Hot gas has to get from a compressor to a tee that is fixed to the case. The compressor floats on soft rubber: it shakes at 47.5 Hz, and in transport it can shift 1 mm sideways and 1.5 mm upward before it meets its stops.

Take the mouth of the compressor's port as datum. It opens upward, with a 6.45 mm bore. The tee's socket, of the same bore, opens downward 78 mm to the left, 33.6 mm back and 325 mm up. A rubber-lined clip for 6.35 mm pipe holds the line on the tee's axis at height 296. Both joints are brazed with a 6 mm lap.

Keep clear of a shelf 38 mm above the port (it ends 2 mm forward of the port's axis, where it turns up into a partition), the case's wall 89 mm to the left, a bulkhead 47 mm behind and the floor 182 mm below. A suction accumulator, 42 mm across, stands 53 mm left and 21 mm forward, up to height -24.

R134a, up to 26 bar; outdoor air and spray. 2,000 a year.

The tube must follow a shaking compressor without tiring its brazes. A short run from port to tee would be stiff, so I hang the line in a loop.

From the port it rises 19 mm, crosses 78 mm to the left, drops to 114 mm below the port, steps back 33.6 mm and climbs to the tee. That puts about 650 mm of tube between port and clip, with runs in all three directions, so every movement of the compressor bends or twists a long piece.

It is soft copper, 6.35 x 0.5 mm, which fits both 6.45 mm sockets directly. At 26 bar the wall sees 2.6 x 6.35 / (2 x 0.5) = 16.5 MPa, so a thin, flexible wall is enough.

All four bends have a 12 mm radius, and the shortest straight between two is 9.6 mm. The line is one piece, so the only joints are at its ends. The top run stays about 16 mm below the shelf and the drop about 8 mm off the case's wall.

CAD program (FreeCAD, mm):

```python
"""Discharge line.

The mouth of the compressor's port lies at (-133, 93, 204); x points right, y back and z up.
"""

import FreeCAD as App
import Part
from FreeCAD import Vector
import math

T_HEAVY = 1.5  # the floor's sheet
FLANGE = 20  # from z = 0 to the floor's underside
BOTTOM = FLANGE
SOCKET = 6  # lap of a brazed joint
COMPRESSOR_AT = Vector(-112, 72, BOTTOM + T_HEAVY)
DISCHARGE_PORT = Vector(-21, 21, 182.5)
LINE_D, LINE_WALL, LINE_BEND = 6.35, 0.5, 12  # 1/4 inch tube; the bend's radius is that of its axis
DISCHARGE_X = -211
DISCHARGE_HIGH = 223
DISCHARGE_LOW = 90
TEE_Z = 540
TEE_ARM = 11
DRIER_Y = 119.8
DRIER_D = 20
BAND_REACH = 8.5
CLIP_SCREW_Y = DRIER_Y + DRIER_D / 2 + BAND_REACH
DISCHARGE_Y = CLIP_SCREW_Y - BAND_REACH - LINE_D / 2


def tube_along(path, start, direction, d, wall):
    outer, inner = [
        path.makePipeShell([Part.Wire(Part.makeCircle(r, start, direction))], True, False)
        for r in (d / 2, d / 2 - wall)
    ]
    return outer.cut(inner)


def bent_tube(points, d, wall, radius):
    points = [Vector(*p) for p in points]
    edges = []
    start = points[0]
    for before, corner, after in zip(points, points[1:], points[2:]):
        back = (before - corner).normalize()
        ahead = (after - corner).normalize()
        half = back.getAngle(ahead) / 2
        setback = radius / math.tan(half)
        bend_start = corner + back * setback
        bend_end = corner + ahead * setback
        bend_middle = corner + (back + ahead).normalize() * (radius / math.sin(half) - radius)
        edges.append(Part.LineSegment(start, bend_start).toShape())
        edges.append(Part.Arc(bend_start, bend_middle, bend_end).toShape())
        start = bend_end
    edges.append(Part.LineSegment(start, points[-1]).toShape())
    return tube_along(Part.Wire(edges), points[0], points[1] - points[0], d, wall)


DISCHARGE_FROM = COMPRESSOR_AT + DISCHARGE_PORT - Vector(0, 0, SOCKET)
DISCHARGE_PATH = [tuple(DISCHARGE_FROM), (DISCHARGE_FROM.x, DISCHARGE_FROM.y, DISCHARGE_HIGH), (DISCHARGE_X, DISCHARGE_FROM.y, DISCHARGE_HIGH),
                  (DISCHARGE_X, DISCHARGE_FROM.y, DISCHARGE_LOW), (DISCHARGE_X, DISCHARGE_Y, DISCHARGE_LOW), (DISCHARGE_X, DISCHARGE_Y, TEE_Z - TEE_ARM + SOCKET)]

line = bent_tube(DISCHARGE_PATH, LINE_D, LINE_WALL, LINE_BEND)

result = line
Part.show(result)
```
